We need a dry, pressure-tight shell round the motor and reducer of an underwater track drive, 40 a year. Zero is the face where it meets the drive head.

The head enters with a 56.95 spigot, 12 long, that carries an O-ring; its six M5 screws lie on a 70 circle. Inside follow a reducer, 56 across, that ends at 70; a motor bearing 28 × 8 from 74 to 82; a stator 50 × 14 from 89 to 103, with windings 4 beyond each end; and a bearing shield, 52 across, from 109 to 118. A nose cap closes the end at 132. It has a 14 long spigot with a 2 mm O-ring that stands 52.8 across in its groove before it is squeezed, and two radial M3 screws 4 from the end, outside the ring. The motor's 10 mm shaft reaches the reducer. Outside is sea water at 1 MPa, and the motor's heat must get out into it.

Aluminium 6061-T6 conducts the stator's heat straight to the water, and hard anodising protects it. At this volume I turn it from bar.

The reducer's room, 57 across, is bored from the flange. All the motor's seats are bored from the nose in one chucking, so bearing, stator and shield share an axis. A 3 mm web between the two rooms backs the motor bearing, with a 22 mm hole for the shaft.

Outside, the can is 84 across where the M5 threads need metal, then steps down to 68 and 62. The thinnest full ring under pressure is 5, just behind the mouth: 1 MPa × 31 / 5 is only 6 MPa. Water also stands in the M5 holes, outside the head's O-ring; the 4 left between them and the reducer's room is ample over a hole 5 wide.

That mouth is bored to 53.2, wider than the free O-ring, so the ring passes the screw holes untouched. It then meets the 52 mm bore on a 15 degree ramp.

The flange's bore has such a ramp too, 2 long, from 58.1 at the face to 57. The head's O-ring stands 57.8 across, so it must give way by 0.4 all round: a 0.8 chamfer at 45 degrees would force that within 0.4 of travel and can cut the ring, where the ramp takes 1.5. The ring's groove begins 3.1 in, so it still seals on the full bore. At the face the ramp leaves 3.45 beside the M5 holes, but there water stands on both sides.

The model, in build123d:

```python
"""Drive can. The face where it meets the drive head lies at z = 20, and z runs toward the nose: take 20 off for the brief's places."""

import math
from collections import namedtuple
from functools import cache
from build123d import *

PITCH = {3: 0.5, 4: 0.7, 5: 0.8, 6: 1, 8: 1.25, 10: 1.5, 12: 1.75, 16: 2}  # ISO metric coarse
CLEARANCE = {3: 3.4, 4: 4.5, 5: 5.5, 6: 6.6, 8: 9, 12: 13.5}
SEAL_RAMP = 15  # degrees, the lead-in of the bores for the O-rings of nose cap and drive head
SLIP = 0.05  # on the diameter of the bore that the stator slides into
EASY = 0.02  # on the diameter of a housing that a bearing slides into by hand, G6
DRIVE_R = 42
DRIVE_SCREW_R = 35
DRIVE_FLANGE = 20
DRIVE_SPIGOT_D = 57
DRIVE_MOUTH = 58.1  # wider than the drive head's O-ring, which stands 57.8 across
REDUCER_Z = 32
REDUCER_L = 58
DRIVE_MOTOR_Z = 78
DRIVE_STACK = 14
POD_R = 31
POD_L = 100
BEARING_Z = 16
STATOR_Z = 31
STATOR_D = 50
POD_STACK = 40
CAP_BORE = 52
CAP_MOUTH = 53.2
CAP_PILOT = 6.5
CAP_SPIGOT = 14
CAP_SCREW_Z = -4
SHIELD_T = 9
JOURNAL_SEAT_D = 28
X = Vector(1, 0, 0)
Z = Vector(0, 0, 1)
SIDES = (-1, 1)


def sin(degrees):
    return math.sin(math.radians(degrees))


def cos(degrees):
    return math.cos(math.radians(degrees))


def tan(degrees):
    return math.tan(math.radians(degrees))


def ramp(large_d, small_d):
    """The length of the lead-in from one diameter to the other."""
    return (large_d - small_d) / 2 / tan(SEAL_RAMP)


def circle_of(radius, count, start=0, about=(0, 0)):
    return [(about[0] + radius * cos(start + 360 * k / count), about[1] + radius * sin(start + 360 * k / count)) for k in range(count)]


def on(point, z, x=None):
    return Location(Plane(point, x_dir=x, z_dir=z))


def outline(points, plane=Plane.XY):
    """A closed polygon. A third number at a corner is its chamfer, or its radius if negative."""
    with BuildSketch() as sketch:
        with BuildLine():
            Polyline(*[p[:2] for p in points], close=True)
        make_face()
        for p in points:
            if len(p) > 2:
                corner = sketch.vertices().sort_by_distance((p[0], p[1], 0))[0]
                chamfer(corner, p[2]) if p[2] > 0 else fillet(corner, -p[2])
    face = sketch.face()
    return plane * (face if face.normal_at().Z > 0 else -face)


def half_section(points):
    """The section of a round piece, as (radius, z)."""
    return outline(points, Plane.XZ)


class Drilling(namedtuple("Drilling", "at along d depth through pitch sink reamed", defaults=(True, 0, 0, False))):
    """A hole from its mouth inward; a thread is drawn at its major diameter."""

    @property
    def core(self):
        return round(self.d - self.pitch, 1) if self.pitch else round(self.d - 0.2 * self.reamed, 2)

    @property
    def drilled(self):
        return self.depth + (0 if self.through else 2.5 * self.pitch)


def sunk(at, along, size, depth):
    """For an ISO 10642 head."""
    return Drilling(tuple(at), tuple(along), CLEARANCE[size], depth, sink=round(2.24 * size, 2))


def tapped(at, along, size, depth, through=False, pitch=None):
    return Drilling(tuple(at), tuple(along), size, depth, through, pitch or PITCH[size])


@cache
def hole_shape(kind):
    lead, point = 1 if kind.through else 0, 0 if kind.through else 0.3 * kind.core
    mouth = [(kind.sink / 2, lead), (kind.sink / 2, 0), (kind.d / 2, (kind.d - kind.sink) / 2)] if kind.sink else [(kind.d / 2, lead)]
    core = [(kind.core / 2, -kind.depth), (kind.core / 2, -kind.drilled)] if kind.drilled > kind.depth else []
    section = [(0, lead), *mouth, (kind.d / 2, -kind.depth - lead), *core, (0, -kind.drilled - lead - point)]
    return Solid.revolve(half_section(list(dict.fromkeys(section))), 360, Axis.Z)


def drill(holes):
    """Cuts the holes from the piece that is being built."""
    add([on(h.at, -Vector(h.along)) * hole_shape(h._replace(at=None, along=None)) for h in holes], mode=Mode.SUBTRACT)


def motor_length(stack):
    return POD_L - POD_STACK + stack


def motor_room(stack, z=0):
    """The bores of a motor from its nose end down to the seat of its 6001 bearing. The mouth, which the cap's screws pierce, is wider than the O-ring."""
    end, seat = z + motor_length(stack), (JOURNAL_SEAT_D + EASY) / 2
    return [(CAP_MOUTH / 2, end, 0.5), (CAP_MOUTH / 2, end - CAP_PILOT), (CAP_BORE / 2, end - CAP_PILOT - ramp(CAP_MOUTH, CAP_BORE)),
            (CAP_BORE / 2, end - CAP_SPIGOT - SHIELD_T), ((STATOR_D + SLIP) / 2, end - CAP_SPIGOT - SHIELD_T, 0.3), ((STATOR_D + SLIP) / 2, z + STATOR_Z), (24, z + STATOR_Z),
            (24, z + BEARING_Z + 8), (seat, z + BEARING_Z + 8, 0.5), (seat, z + BEARING_Z)]


def cap_screw_holes(end):
    return [sunk((side * POD_R, 0, end + CAP_SCREW_Z), -side * X, 3, POD_R - CAP_MOUTH / 2) for side in SIDES]


CAN_END_Z = DRIVE_MOTOR_Z + motor_length(DRIVE_STACK)
DRIVE_CAN = [(DRIVE_SPIGOT_D / 2, DRIVE_FLANGE + ramp(DRIVE_MOUTH, DRIVE_SPIGOT_D)), (DRIVE_MOUTH / 2, DRIVE_FLANGE), (DRIVE_R, DRIVE_FLANGE, 0.5), (DRIVE_R, 42), (34, 50), (34, 92), (POD_R, 100), (POD_R, CAN_END_Z, 0.3),
             *motor_room(DRIVE_STACK, DRIVE_MOTOR_Z), (11, DRIVE_MOTOR_Z + BEARING_Z), (11, REDUCER_Z + REDUCER_L + 1), (DRIVE_SPIGOT_D / 2, REDUCER_Z + REDUCER_L + 1)]
DRIVE_CAN_HOLES = [*(tapped((*p, DRIVE_FLANGE), Z, 5, 11) for p in circle_of(DRIVE_SCREW_R, 6)), *cap_screw_holes(CAN_END_Z)]


@cache
def make_drive_can():
    with BuildPart() as can:
        revolve(half_section(DRIVE_CAN), Axis.Z)
        drill(DRIVE_CAN_HOLES)
    return can.part


result = make_drive_can()
```
